A pasta machine's thickness knob is locked by a fixed pin that enters one of its holes. Please design the pin; 50,000 a year.

It stands on a steel bracket 1.5 mm thick. Measure from the bracket's inner face, in mm. Gears turn 0.5 from that face, so nothing may stand proud of it. The bracket's hole is 4.6, countersunk at 90° to 6.3 on the inner side. A thin cover lies from 5.75 to 6.25, with a hole of 6.1 around the pin.

The knob's holes are 4.7 wide, in a wall that lies from 9.75 to 11.75 when locked. The user pulls the knob 3 outward, and the pin must then be clear of the wall. Dough pushing on the rollers loads the pin sideways with 230 N at that wall.

The tip must pass 11.75 mm to fill the wall, and stay short of 12.75 mm to clear it when pulled. I end it at 12.05 mm: 0.3 mm through when locked, 0.7 mm clear when free.

A 4.5 mm shank leaves 0.2 mm of play in the knob's hole. An 8 mm collar seats on the bracket and rises to 5.2 mm, below the cover. It gives the riveting something to press against, and it shortens the free shank: 230 N acts 5.55 mm above it, so the stress there is 230 × 5.55 / 8.95 = 143 MPa. Without the collar the lever would be 9.25 mm and the stress 238 MPa.

The pin is cold headed from soft C10C steel and zinc plated. Soft steel lets the tail be riveted into the countersink, flush with the inner face, so the gears run past it. A tail headed at 6.3 mm would not enter the 4.6 mm hole. So the pin is headed, and drawn, with a straight 4.5 mm tail, 1.9 mm long from the collar: the 0.4 mm that stands past the inner face fills the countersink when it is riveted. The tip has a 0.5 mm chamfer to find the next hole.

CAD program (FreeCAD, mm):

```python
"""Index pin, drawn as headed; its straight tail is then riveted into the bracket."""

import FreeCAD as App
import Part
from FreeCAD import Vector

WIDTH = 180
HOUSING_W = 15.5
FLANGE_T = 1
BUSH_L = 3.5
FLOAT = 0.25
CHAMFER = 0.5
SHEETER_GEAR_WIDTH = 6
GEAR_X = WIDTH / 2 - FLANGE_T + BUSH_L + FLOAT
HUB_END = GEAR_X + SHEETER_GEAR_WIDTH
BRACE_X = HUB_END + 2 * FLOAT
BRACE_T = 1.5
KNOB_X = WIDTH / 2 + HOUSING_W
INDEX_FLOOR = 3.5
PULL = 3
RELEASE = 0.7
PIN_D = 4.5
PIN_COLLAR_D = 8
PIN_COLLAR_L = 3.7
PIN_TAIL = 0.4  # stands past the inner face until riveting spreads it into the countersink
PIN_L = KNOB_X + INDEX_FLOOR + PULL - RELEASE - BRACE_X

collar = BRACE_T + PIN_COLLAR_L

profile = Part.makePolygon([
    Vector(0, 0, -PIN_TAIL),
    Vector(PIN_D / 2, 0, -PIN_TAIL),
    Vector(PIN_D / 2, 0, BRACE_T),
    Vector(PIN_COLLAR_D / 2, 0, BRACE_T),
    Vector(PIN_COLLAR_D / 2, 0, collar),
    Vector(PIN_D / 2, 0, collar),
    Vector(PIN_D / 2, 0, PIN_L - CHAMFER),
    Vector(PIN_D / 2 - CHAMFER, 0, PIN_L),
    Vector(0, 0, PIN_L),
    Vector(0, 0, -PIN_TAIL),
])

result = Part.Face(profile).revolve(Vector(0, 0, 0), Vector(0, 0, 1), 360)
Part.show(result)
```
